This hollow shaft carries everything that spins in a robot joint, at up to 3,030 rpm and 2 N m. Datum is the front bearing's front face; plus is rearward.

- **Gear input:** bore 22 mm with a flat, -36 to -25.5, held by a circlip in front.
- **Oil seal:** 25 mm lip, between -5.5 and -1.5.
- **Bearings:** 25 × 7 mm, at 0 and 31. Both are pressed on, the front one from the front.
- **Rotor:** bore 30 mm, 9.5 to 26.5, bonded on from the rear.
- **Brake stack:** bore 22 mm, partly keyed on a flat, 40.5 to 47.2, then a circlip.
- **Encoder hub:** bore 22 mm, 50.5 to 56, its screw on the same flat.

A tube of 12 mm, which turns at 30 rpm at most, passes through the middle. It needs an 18 × 3 mm seal at the front and a bush of 14 mm outside, 10 mm long, at the rear. The output flange turns with the tube; its face, at -39.5, must not touch the shaft. 9,000 a year.

Torque hardly matters: 2 N m gives under 3 MPa even at the thin front end. The fits, the seal's track and the order of assembly shape the shaft.

I turn it from 42CrMo4, which can be induction hardened where the seal runs, and grind the journals. It is 95 mm long. A 34 mm collar stops the rotor on one side, and a step beside it stops the front bearing.

The front bearing has to pass over the seal track. The track is therefore ground to 24.96 mm and the journal behind it to 25.01 mm, so the bearing slides freely and grips only at the end.

Both ends are 21.96 mm with a flat 0.6 mm deep, for gear input, brake washers and encoder hub. Each end has a groove for a standard 22 mm circlip.

The bore is 13.2 mm, which clears the inner tube by 0.6 mm all round. It opens to 18 mm for the seal and 14 mm for the bush.

The model, in build123d:

```python
"""Large motor shaft. Its nose is at z = 0 and plus z is rearward, so the brief's datum is at z = 39.
The levels in joint_size count from the joint's centre, 64 mm behind the nose."""

from math import cos, radians, sin
from types import SimpleNamespace
from build123d import *

SHOULDER_OFFSET = 135.85
RATIO = 101
TORQUE_CONSTANT = 0.135  # N m an amp: 43 V at full joint speed
SLIP = 0.04
BOND = 0.06
LEAD_IN = 0.4
SLANT = 23
GASKET_GAP = 1.3
REGISTER = 0.5
TUBE_STOP = 1
PLATE = 6
BOARD = 1.6
LOW_POST = 8
MID_POST = 15
TOP_POST = 6
TALL_POST = 18
STAR = 1.5
STAR_PLAY = 0.65
WASHER = 0.8
LINING = 0.5
DISC_SPRINGS = 3
SHIM = 0.5
STROKE = 2.5
PIN_LONG = 7.5
PIN_HOLLOW = 5
PIN_INSET = 2.2
ROD_TIP_D = 1.5
SPRING_FITTED = 5.5
HEAD_ANGLE = 258
HEAD = (10, 20, 7)
READER_ANGLE = 204
READER = 2.5
READER_GAP = 0.6
MAGNET_GRIP = 4
MAGNET = 3.5
SHAFT_FLAT = 0.6
JOURNAL_FIT = 0.01
TRACK_RELIEF = 0.04
BUSH = 10
BUSH_STOP = 0.4


def joint_size(**sizes):
    """A joint size, with the levels of its stack along z."""
    j = SimpleNamespace(**sizes)
    j.port = j.step - j.out
    j.nose = j.seam - j.out
    j.gear = j.flange - j.out
    j.seat = j.gear + j.gear_long
    j.floor = j.seat + j.ledge
    j.front = j.seat + j.seal_wide + j.lip
    j.rotor = j.front + j.bearing_wide + 2.5
    j.stator = j.rotor + 2
    j.rear = j.stator + j.stack + j.winding + 1
    j.sleeve = j.rear + j.spigot
    j.deck = j.sleeve + PLATE
    j.clutch = j.deck + 0.5
    j.star = j.clutch + WASHER + LINING
    j.spring = j.star + STAR + LINING + WASHER
    j.disc_high = j.disc_thick + j.dish
    j.clip = j.spring + DISC_SPRINGS * j.disc_high + SHIM
    j.pin = j.star - (STROKE - STAR) / 2 - PIN_LONG
    j.pin_floor = j.pin + PIN_HOLLOW - SPRING_FITTED
    j.pin_r, j.star_r = j.brake_r - PIN_INSET, j.brake_r - ROD_TIP_D / 2 - STAR_PLAY
    j.board = j.deck + LOW_POST
    j.parts = j.board + BOARD
    j.cover = j.parts + MID_POST
    j.generator = j.gear + 3.5
    j.shaft_nose, j.shaft_tail = j.gear + 0.5, j.board + 8
    j.magnet = j.cover - READER - READER_GAP - MAGNET
    j.tube_long = j.magnet + MAGNET_GRIP + j.out - TUBE_STOP
    j.cap = j.mouth + GASKET_GAP / cos(radians(SLANT))
    j.register_r = j.r - REGISTER
    j.amps, j.peak_amps = (round(torque / RATIO / j.efficiency / TORQUE_CONSTANT, 1) for torque in (j.rated, j.peak))
    j.head_r = j.disc_r - 3.4 + HEAD[0] / 2
    j.reader_r, j.reader_screws = j.magnet_r + 3, 2 * j.magnet_r + 1
    for ref, angle in (("J6", j.brake_plug), ("J7", READER_ANGLE), ("J8", HEAD_ANGLE)):
        j.plugs[ref] = (j.plug_r * cos(radians(angle)), j.plug_r * sin(radians(angle)), angle)
    j.coupling_angles = [360 / (j.couplings + 2) * k + side for side in (0, 180) for k in range(1, j.couplings // 2 + 1)]
    return j


LARGE = joint_size(
    name="Large", r=58, out=71.5, step=SHOULDER_OFFSET, seam=8, flat=24, mouth=35,
    cap_wall=2.5, skirt=52, skirt_r=57, skirt_tilt=12.5, top=63, crown_r=47, crown_tilt=5, crown_shift=6,
    post_r=50, posts={45: TALL_POST, 135: TOP_POST, 225: TOP_POST, 315: TALL_POST},
    screw=4, couplings=10, coupling_screw=12, coupling_r=50, port_screw=16,
    inner_r=54, port_r=45, pilot_r=42.5, relief_r=53, port_ring=9, port_thread=10.5, keyhole=9, twist=10,
    flange=7, flange_hub_r=44.5, ledge=13.5, web=6, hub_r=23, sleeve_r=46.5, rib=10,
    gear_size=25, gear_r=55, gear_long=34, gear_ring=22, gear_screws=12, gear_screw_r=51, gear_screw=30, race_r=44,
    spline_r=42.5, spline_wide=10, pitch_r=31.8, outputs=16, output_r=38.5, output_screw=25, generator_long=10.5,
    seal_r=16, seal_wide=4, lip=1.5, bearing="6805", journal_r=12.5, inner_ring_r=14.4, bearing_r=18.5, bearing_wide=7,
    stator_r=42.5, stack=13, winding=5.5, gap_r=31.5, stator_rim=2.2, rotor_r=15, collar_r=17,
    end_r=11, groove_r=10.5, clip_thick=1.2, clip_lug=4.2, shaft_bore_r=7, tube_r=6, tube_wall=1, tube_seal_r=9, tube_seal_wide=3, bundle=3.7,
    spigot=3, plate_r=53.3, plate_flat=46.5, plate_screw_r=49, plate_screw=12, board_r=53, board_hole=32, brake_r=32, star_hub_r=20.5,
    disc_hub_r=15, disc_r=20, magnet_r=14, cover_r=35, cover_flat=27, cover_hole_r=10,
    plugs={"J1": (40, 2.4, 270), "J2": (40, -8, 270), "J3": (38, -24.5, 90), "J4": (39, -18, 90), "J5": (39, 16.5, 0), "J9": (31.4, -13, 0)}, plug_r=39, brake_plug=78,
    free={"J1": 57, "J2": 57, "J3": 68, "J4": 47, "J5": 76, "J6": 17, "J7": 28, "J8": 28, "J9": 52, "tube": 127}, arch=28, motor_arch=28, phase_wire="AWG18",
    lining_r=20, lining_bore=32, disc_d=34.6, disc_bore=22.4, disc_thick=0.5, disc_free=1.2, dish=0.2, disc_newtons=118, shim_r=15, waves=5, wave_thick=0.4, wave_newtons=150,
    rated=100, peak=150, torque=1.4, efficiency=0.75, fuse=12)
OUTWARD = (Align.MIN, Align.CENTER)


def broken(corners):
    """A half section (r, z); a third number breaks that corner."""
    points = []
    for k, (r, z, *edge) in enumerate(corners):
        for other in (corners[k - 1], corners[(k + 1) % len(corners)]) if edge else ():
            way = Vector(other[0] - r, other[1] - z).normalized() * edge[0]
            points.append((r + way.X, z + way.Y))
        if not edge:
            points.append((r, z))
    return points


def half_section(corners):
    with BuildSketch(Plane.XZ) as sketch:
        Polygon(*broken(corners), align=None)
    return sketch.sketch


def ring_section(inner, outer, high, z=0):
    return [(inner, z), (outer, z), (outer, z + high), (inner, z + high)]


def shaft_grooves(j):
    """Where the two circlip grooves begin, from the shaft's nose, and their width (DIN 471)."""
    wide = j.clip_thick + 0.1
    return [j.generator - wide - j.shaft_nose, j.clip - 0.1 - j.shaft_nose], wide


def motor_shaft_section(j):
    """The seal's track lies under the bearing's bore, so the front bearing slips over it."""
    end_r, step_r, seat_r = j.end_r - SLIP / 2, j.inner_ring_r - 0.3, j.rotor_r - BOND / 2
    journal_r, track_r, bore_r = j.journal_r + JOURNAL_FIT / 2, j.journal_r - TRACK_RELIEF / 2, j.shaft_bore_r - BUSH_STOP
    shoulder, abut, bush, seal = j.generator + j.generator_long, j.front + j.bearing_wide, j.shaft_tail - BUSH, j.shaft_nose + j.tube_seal_wide
    corners = [(j.tube_seal_r, j.shaft_nose, 0.2), (end_r, j.shaft_nose, LEAD_IN), (end_r, shoulder), (track_r - 0.2, shoulder), (track_r, shoulder + 0.7), (track_r, j.front),
               (journal_r, j.front), (journal_r, abut), (step_r, abut), (step_r, abut + 0.7), (j.collar_r, abut + 0.7), (j.collar_r, j.rotor), (seat_r, j.rotor), (seat_r, j.rear - 1),
               (step_r, j.rear), (journal_r, j.rear), (journal_r, j.clutch, 0.2), (end_r, j.clutch), (end_r, j.shaft_tail, LEAD_IN), (j.shaft_bore_r, j.shaft_tail, 0.3),
               (j.shaft_bore_r, bush), (bore_r, bush), (bore_r, seal), (j.tube_seal_r, seal)]
    return [(r, z - j.shaft_nose, *edge) for r, z, *edge in corners]


j = LARGE

grooves, wide = shaft_grooves(j)
with BuildPart() as shaft:
    revolve(half_section(motor_shaft_section(j)))
    for z in grooves:
        revolve(half_section(ring_section(j.groove_r, j.collar_r, wide, z)), mode=Mode.SUBTRACT)
    for start, end in ((j.shaft_nose, j.generator + j.generator_long), (j.clutch, j.shaft_tail)):  # flats for the wave generator, and for friction washers and encoder hub
        with BuildSketch(Plane.XY.offset(start - j.shaft_nose)):
            with Locations((j.end_r - SHAFT_FLAT, 0)):
                Rectangle(5, 2 * j.end_r, align=OUTWARD)
        extrude(amount=end - start, mode=Mode.SUBTRACT)

result = shaft.part
```
